The toy's hands glow from a lamp in the wrist. Each is made of two halves, cemented on a middle plane; design one of them. It serves as the back half of one hand and the front half of the other.

Datum: the wrist, where the hand leaves the arm, z up into the arm. The arm's opening is 9.4 mm square. Its wall ends at z = 1.8, and a rib closes the space at z = 4.4. The lamp is 3 mm across. It hangs on the axis from above, with its tip at z = 1.5.

A child may pull the hand straight out with 90 N. Fingers, thumb and knuckles should read at arm's length. Below the wrist nothing limits the size, but it should suit an arm 20 mm deep. Two a toy make 400,000 a year.

Light has to pass, so the half is moulded in clear ABS. It also cements well to its partner.

A flange holds the hand in the arm. It is 12 mm square over both halves, from z = 2.3 to 4.1, and so stands 1.3 mm beyond the opening on every side. The neck below is 9.2 mm square with 1.6 mm walls. At 90 N it carries 90 / 48.6 mm² = 1.9 MPa.

The hollow neck leaves 6 mm for the 3 mm lamp, and the hollow runs on into palm and fingers, so the light reaches them.

The half is 8.3 mm deep at the palm, a little less than the arm. Palm and curled fingers are two cushions with draft from the parting. Three half balls form thumb and knuckle. Creases 0.8 wide and 0.45 deep separate the fingers, and all of this draws from the cavity in one direction.

The model, in CadQuery:

```python
"""Hand back."""

import math
import cadquery as cq

DRAFT = 1
GROOVE = 0.8
GROOVE_DEEP = 0.45
PALM = [(-7.5, -0.4, 4), (-7.5, -19, 5), (10.3, -20.5, 5.5), (10.3, -7, 6), (6.5, -0.4, 3)]
FINGERS = [(-6.8, -13, 3), (-5.5, -23.3, 4), (7, -24.6, 5), (8.3, -14, 3)]
HAND_PILLOWS = [(PALM, 8.3, 4.5), (FINGERS, 7, 3)]
KNUCKLES = [(-5.8, -6, 3.2), (-5.7, -13.5, 3.3), (7.6, -13, 3.6)]  # ball of the thumb, its tip, back of the hand
HAND_CREASES = [[(-1.8, -4.5), (-2.6, -14.5)], [(-2.6, -14.5), (3.5, -12.5)], [(3.5, -12.5), (4.5, -17.5)]]  # thumb, and curled fingers
HAND_WALL, HAND_NECK, HAND_FLANGE, HAND_FLANGE_Z = 1.6, 4.6, 6, (2.3, 4.1)
SECTIONS = 17  # through each pillow, from the parting to its face


def lean(depth, draft=DRAFT):
    return abs(depth) * math.tan(math.radians(draft))


def corners(outline, y, inset=0):
    """The round corners of a convex outline at y, moved in by inset: the start, apex and end of each."""
    arcs = []
    for k, (x, z, r) in enumerate(outline):
        here = cq.Vector(x, y, z)
        back, ahead = ((cq.Vector(p[0], y, p[1]) - here).normalized() for p in (outline[k - 1], outline[(k + 1) % len(outline)]))
        half = back.getAngle(ahead) / 2
        here = here + (back + ahead).normalized() * (inset / math.sin(half))
        run = max(r - inset, 0.5) / math.tan(half)
        arcs.append((here + back * run, here, here + ahead * run))
    return arcs


def ring(arcs):
    edges = []
    for (start, apex, end), following in zip(arcs, arcs[1:] + arcs[:1]):
        edges.append(cq.Edge.makeTangentArc(start, apex - start, end))
        edges.append(cq.Edge.makeLine(end, following[0]))
    return cq.Wire.assembleEdges(edges)


def slab(half, z0, z1, depth, inset=0):
    """A prism along y, from the parting, that narrows toward its tip."""
    return (
        cq.Workplane("ZX")
        .center((z0 + z1) / 2, 0)
        .rect(z1 - z0 - 2 * inset, 2 * (half - inset))
        .extrude(depth, taper=DRAFT)
    )


def pillow(inset, outline, depth, edge):
    """Half a cushion: the outline at the parting, swelling to a face at depth. Four control rings keep its draft all the way."""
    deep, wide = depth - inset, edge - inset / 2
    rings = [corners(outline, deep * up, inset + lean(deep * up, 1.5) + wide * over) for up, over in ((0, 0), (0.62, 0), (0.96, 0.12), (1, 1))]
    wires = []
    for k in range(SECTIONS):
        t = k / (SECTIONS - 1)
        shares = ((1 - t) ** 3, 3 * t * (1 - t) ** 2, 3 * t**2 * (1 - t), t**3)
        arcs = [
            tuple(sum((arc[j][i] * share for arc, share in zip(rings, shares)), cq.Vector(0, 0, 0)) for i in range(3))
            for j in range(len(outline))
        ]
        wires.append(ring(arcs))
    return cq.Workplane(obj=cq.Solid.makeLoft(wires))


def dome(x, z, r):
    """Half a ball on the parting plane."""
    return cq.Workplane("ZX", origin=(x, 0, z)).sphere(r, angle1=0)


def panel_line(line, wide, start=2):
    """The cutter for a styling groove, from start outward."""
    (x0, z0), (x1, z1) = line
    return (
        cq.Workplane("XZ", origin=(0, start, 0))
        .center((x0 + x1) / 2, (z0 + z1) / 2)
        .slot2D(math.hypot(x1 - x0, z1 - z0) + wide, wide, math.degrees(math.atan2(z1 - z0, x1 - x0)))
        .extrude(-45)
    )


def limb_body(pillows, inset=0):
    body = cq.Workplane()
    for k, sizes in enumerate(pillows):
        body = body.union(pillow(inset, *sizes)) if k else pillow(inset, *sizes)
    return body


def hand_room(inset):
    return limb_body(HAND_PILLOWS, inset).union(slab(HAND_NECK, -6, 8, HAND_NECK - inset, inset))


# styling grooves, less the body under the skin
grooves = panel_line(HAND_CREASES[0], GROOVE)
for crease in HAND_CREASES[1:]:
    grooves = grooves.union(panel_line(crease, GROOVE))
grooves = grooves.cut(limb_body(HAND_PILLOWS, GROOVE_DEEP))

hand = limb_body(HAND_PILLOWS).cut(grooves)
for x, z, r in KNUCKLES:
    hand = hand.union(dome(x, z, r))

result = (
    hand
    .union(slab(HAND_NECK, -3, HAND_FLANGE_Z[1] - 0.5, HAND_NECK))
    .union(slab(HAND_FLANGE, *HAND_FLANGE_Z, HAND_FLANGE))
    .cut(hand_room(HAND_WALL))
)
```
